- Link between a toy car and its solar panel, with a hand-set friction hinge at each end.
- Datum: the lower hinge's axis. The upper axis is parallel to it, 40 mm away. An M3 screw passes through each.
- Each end is clamped between two plastic cheeks 9.1 mm apart, with about 60 N.
- Each fork has a round cradle of 4.1 mm radius. The lower end rests in one while its screw goes in; the other rests on the upper end in the same way.
- Stop ribs in both forks meet the arm's flanks 4 mm either side of its centreline. They reach 2.6 mm in from each side of its width.
- 45 g of panel and fittings hang up to 80 mm from the lower axis: 35 N·mm.
- Hot sun; 20,000 a year.

Weight hardly matters here: 35 N·mm puts less than 1 MPa into the section. What matters is a clamp that stays on for years in the sun, so I choose polycarbonate, which softens later than ABS.

The arm is 9 mm wide, which leaves the cheeks under 0.1 mm to close. It is 8 mm deep with round ends, to fit the cradles and meet the stops. A solid bar would cool slowly and sink, so both sides are pocketed down to a 1.8 mm web between 1.6 mm flanges. The flanges also give the stop ribs something firm to meet. The eyes stay solid, with 2.4 mm around each 3.2 mm hole.

The mould parts through the web. Flanks and holes have 0.6° of draft from there, and 0.3 mm chamfers lead the arm into the forks.

The part in FreeCAD (millimetres):

```python
"""Arm. The foot's eye lies on the y axis, the head's above it."""

import math
import FreeCAD as App
import Part
from FreeCAD import Vector

DRAFT = 1
RIB_DRAFT = 0.6
M3_HOLE = 3.2
LEAD_IN = 0.3
ARM_L, ARM_W, ARM_D = 40, 9, 8
ARM_FLANGE, ARM_WEB = 1.6, 1.8


def lean(height, angle=DRAFT):
    """How far a drafted wall moves over a height."""
    return height * math.tan(math.radians(angle))


def slot(y, r, z0, z1):
    """Upright slot outline at y, its end arcs centred at z0 and z1."""
    return Part.Wire([
        Part.LineSegment(Vector(r, y, z0), Vector(r, y, z1)).toShape(),
        Part.Arc(Vector(r, y, z1), Vector(0, y, z1 + r), Vector(-r, y, z1)).toShape(),
        Part.LineSegment(Vector(-r, y, z1), Vector(-r, y, z0)).toShape(),
        Part.Arc(Vector(-r, y, z0), Vector(0, y, z0 - r), Vector(r, y, z0)).toShape(),
    ])


half_w = ARM_W / 2
shoulder = half_w - LEAD_IN

# Half of the arm, with the lead-in around its outer face
half = Part.makeLoft([
    slot(0, ARM_D / 2, 0, ARM_L),
    slot(-shoulder, ARM_D / 2 - lean(shoulder, RIB_DRAFT), 0, ARM_L),
    slot(-half_w, ARM_D / 2 - lean(half_w, RIB_DRAFT) - LEAD_IN, 0, ARM_L),
], True, True)

# Pocket down to the web
pocket_r = ARM_D / 2 - ARM_FLANGE
z0 = ARM_D / 2 + pocket_r
z1 = ARM_L - z0
pocket = Part.makeLoft([
    slot(-ARM_WEB / 2, pocket_r, z0, z1),
    slot(-ARM_WEB / 2 - half_w, pocket_r + lean(half_w), z0, z1),
], True, True)
half = half.cut(pocket)

# Eyes
for z in (0, ARM_L):
    half = half.cut(Part.makeCone(M3_HOLE / 2, M3_HOLE / 2 + lean(half_w, RIB_DRAFT), half_w,
                                  Vector(0, 0, z), Vector(0, -1, 0)))
mouths = [e for e in half.Edges
          if len(e.Vertexes) == 1 and isinstance(e.Curve, Part.Circle)
          and abs(e.CenterOfMass.y + half_w) < 1e-4]
half = half.makeChamfer(LEAD_IN, mouths)

arm = half.fuse(half.mirror(Vector(0, 0, 0), Vector(0, 1, 0))).removeSplitter()

result = arm
Part.show(result)
```
